A light box of about 4 kg slides into a cabinet and must stop under a camera lens. A rubber-coated magnet stops it and holds it there; this part carries the magnet. Measure from the cabinet floor and from the box's rear face when home.

- Magnet: 12 mm diameter, 7 mm thick, touching the box's rear face, axis 38.8 mm above the floor. Its M4 stud points rearward, 8.5 mm long, and takes a nut 5 mm thick.
- The nut is fitted from the side, with the cabinet already built.
- The rear panel's inner face is 30.3 mm behind the box. Floor and rear panel are both steel sheet and may both be used for support.
- The box's underside is 20.8 mm above the floor.
- Loads: 20 N rearward from the user's push, 10 N forward from the magnet.
- One per cabinet, 300 a year.

The stop decides where the gel lies under the lens, so it should not give when the box is pushed home. A strip of steel 40 mm wide and 1.21 mm thick is laser-cut and bent three times into a step, joined to the floor at one end and to the rear panel at the other.

The upright stands 7 mm behind the box, which is the magnet's thickness. Its 4.5 mm hole is 38.8 mm above the floor.

On the floor alone the upright would carry 20 x 38.8 = 776 N mm, or 776 / (40 x 1.21² / 6) = 80 MPa at its foot. The steel bears that, but the upright would spring by about 0.3 mm. The tread, 11 mm above the magnet's axis, passes part of the push to the rear panel and stiffens it.

The step leaves 22 mm behind the upright, open at both sides, so fingers can bring in the nut. The two feet are about 16 mm long for spot welds.

The model, in CadQuery:

```python
"""Catch bracket. A step from the floor to the rear panel, so that the magnet can stop the light box.

The part's origin lies on the cabinet floor at the upright's front face, 7 behind the box; x points rearward, z up.
The constants count from the cabinet's own origin, 13.21 below the floor's upper face: CATCH_Z - FLOOR is the magnet's height.
"""

import cadquery as cq

DEPTH = 390
FOOT_H = 12
T = 1.21
MID = T / 2
FLOOR = FOOT_H + T
BACK = DEPTH - T
CLEAR = {3: 3.4, 4: 4.5, 5: 5.5}
MAGNET_H = 7
BOX_L = 316
BOX_X = 200.5
BOX_REAR = BOX_X + BOX_L / 2
WELD_FOOT = 16
CATCH_W = 40
CATCH_Z = 52
CATCH_X = BOX_REAR + MAGNET_H

R_IN, R_OUT = T, 2 * T

tread, wall = CATCH_Z + 11 - FLOOR, BACK - CATCH_X - MID
top = tread + WELD_FOOT

bracket = (
    cq.Workplane("XZ")
    # underside and rear, from the foot up
    .moveTo(T - WELD_FOOT, 0)
    .lineTo(T - R_OUT, 0)
    .tangentArcPoint((R_OUT, R_OUT))
    .lineTo(T, tread - MID - R_IN)
    .tangentArcPoint((R_IN, R_IN))
    .lineTo(wall + MID - R_OUT, tread - MID)
    .tangentArcPoint((R_OUT, R_OUT))
    .lineTo(wall + MID, top)
    # front and upper side, back down to the foot
    .lineTo(wall - MID, top)
    .lineTo(wall - MID, tread + MID + R_IN)
    .tangentArcPoint((-R_IN, -R_IN))
    .lineTo(R_OUT, tread + MID)
    .tangentArcPoint((-R_OUT, -R_OUT))
    .lineTo(0, T + R_IN)
    .tangentArcPoint((-R_IN, -R_IN))
    .lineTo(T - WELD_FOOT, T)
    .close()
    .extrude(CATCH_W / 2, both=True)
)

# screw hole for the magnet
hole = (
    cq.Workplane("YZ")
    .center(0, CATCH_Z - FLOOR)
    .circle(CLEAR[4] / 2)
    .extrude(8, both=True)
)

result = bracket.cut(hole)
```
